- Base and right wall of a hand winch. Datum: the drum's axis at mid-width; the strap pulls to the rear.
- Seat below: flat steel, 74 mm under the axis, its front edge 98 mm ahead. Three M10 bolts: one under the axis, two 72 mm ahead and 17 mm either side.
- Drum: 79 mm long, 133 mm across its gear, on an M10 bolt that both walls hold.
- Pinion shaft: 77.4 mm ahead and 9.5 mm below, in a bush of 18 mm outside diameter in each wall.
- Left wall: a separate 4 mm plate, outer face 44 mm left, welded to the base.
- Pawl spring: 8 mm across, stands on the base 61 mm ahead and 57 mm left, and must not wander.
- Drum cover: two M4 screws on the wall, 42 mm from the axis: one 37.4 mm behind and 19.1 mm above it, the other 19.1 mm ahead and 37.4 mm above.
- Strap load: 3 kN, shared by the walls.
- Wet, salty; 600 yearly.

Base and right wall are one L of 4 mm S355 plate, laser cut and folded once. A full U would be 80 mm wide inside with walls 128 mm high, and the first wall would hit the press brake's punch. So the left wall is welded on, and the base reaches 2 mm past it to give the weld a ledge.

The walls stand 80 mm apart, which leaves the drum 1 mm of end play. The base's top is 70 mm under the axis, nearly 4 mm clear of the drum's gear. The wall is high round the drum and drops in front, where only the pinion needs it.

This wall takes half the pull: 1,500 N on 10 x 4 mm is 38 MPa at the drum's bolt. The seats for bush and bolt are reamed in line through both walls after welding, since heat would pull them out of line.

A tab, 16 mm wide, reaches out on the left under the pawl spring. Its 5 mm hole takes a peg that keeps the spring in place.

CAD program (FreeCAD, mm):

```python
"""Winch frame. Base and right wall; the pawl spring stands over a peg on a tab of the base."""

from math import cos, radians, sin
import FreeCAD as App
import Part
from FreeCAD import Vector


def sind(a): return sin(radians(a))


def cosd(a): return cos(radians(a))


M10 = 11
SEAT_FROM = -2533
WINCH_X, WINCH_HEIGHT, WINCH_HALF, WINCH_T, WINCH_BOLTS = -2435, 74, 44, 4, ((-72, -17), (-72, 17), (0, 0))
WINCH_FROM, WINCH_TO = SEAT_FROM - WINCH_X, 50
MODULE = 2
GEAR_TEETH = 65
PINION_TEETH = 13
CENTRES, PINION_ANGLE = MODULE * (GEAR_TEETH + PINION_TEETH) / 2, 187
PINION = Vector(CENTRES * cosd(PINION_ANGLE), 0, CENTRES * sind(PINION_ANGLE))
DRUM_BOLT_HOLE = 10.1
BUSH_D = 18
SPRING_PIN = 5
BRAKE_OUT = 52.5
DISC_T = 2
RATCHET_T = 5
PAWL_AT = Vector(40, 0, -35)
PAWL_SPRING_X = -24
PAWL = PINION + PAWL_AT
PAWL_SPRING_FOOT = Vector(PAWL.x + PAWL_SPRING_X, -BRAKE_OUT - DISC_T - RATCHET_T / 2, WINCH_T - WINCH_HEIGHT)
GUARD_ANGLE = 72
GUARD_SCREW_R = 42
GUARD_SCREWS = (-45, 45)
GUARD_THREAD = 4


def prism(points, direction):
    """The closed polygon through the points, extruded along direction."""
    return Part.Face(Part.makePolygon(points + points[:1])).extrude(direction)


def fillet_at(shape, point, radius):
    """Fillet the edge whose middle is nearest to the point."""
    edge = min(shape.Edges, key=lambda e: e.CenterOfMass.distanceToPoint(point))
    return shape.makeFillet(radius, [edge])


def winch_wall(foot, half_width):
    """The side outline of the frame, as a block half_width to each side."""
    corners = [(WINCH_TO, 54, 40), (-30, 54, 30), (-62, 8, 10), (WINCH_FROM, 8, 16)]
    outline = [(WINCH_TO, foot)] + [c[:2] for c in corners] + [(WINCH_FROM, foot)]
    wall = prism([Vector(x, -half_width, z) for x, z in outline], Vector(0, 2 * half_width, 0))
    for x, z, r in corners:
        wall = fillet_at(wall, Vector(x, 0, z), r)
    return wall


base, edge = -WINCH_HEIGHT, -WINCH_HALF - 2

# Folded sheet: base and right wall, bent to an inside radius of its thickness
section = [
    (edge, base),
    (WINCH_HALF, base),
    (WINCH_HALF, 54),
    (WINCH_HALF - WINCH_T, 54),
    (WINCH_HALF - WINCH_T, base + WINCH_T),
    (edge, base + WINCH_T),
]
part = prism([Vector(WINCH_FROM, y, z) for y, z in section], Vector(-2 * WINCH_FROM, 0, 0))
part = fillet_at(part, Vector(0, WINCH_HALF, base), 2 * WINCH_T)
part = fillet_at(part, Vector(0, WINCH_HALF - WINCH_T, base + WINCH_T), WINCH_T)
part = part.common(winch_wall(base, -edge))

# Tab for the pawl spring
tab = Part.makeBox(16, 19, WINCH_T, Vector(PAWL_SPRING_FOOT.x - 16 / 2, edge - 19, base))
part = part.fuse(tab).removeSplitter()

# Holes in the wall: pinion bush, drum bolt and guard screws
wall_holes = [(PINION.x, PINION.z, BUSH_D), (0, 0, DRUM_BOLT_HOLE)] + [
    (GUARD_SCREW_R * cosd(GUARD_ANGLE + a), GUARD_SCREW_R * sind(GUARD_ANGLE + a), GUARD_THREAD)
    for a in GUARD_SCREWS
]
for x, z, d in wall_holes:
    part = part.cut(Part.makeCylinder(d / 2, WINCH_T, Vector(x, WINCH_HALF, z), Vector(0, -1, 0)))

# Holes in the base: spring peg and mounting bolts
base_holes = [(PAWL_SPRING_FOOT.x, PAWL_SPRING_FOOT.y, SPRING_PIN)] + [(x, y, M10) for x, y in WINCH_BOLTS]
for x, y, d in base_holes:
    part = part.cut(Part.makeCylinder(d / 2, WINCH_T, Vector(x, y, base)))

result = part
Part.show(result)
```
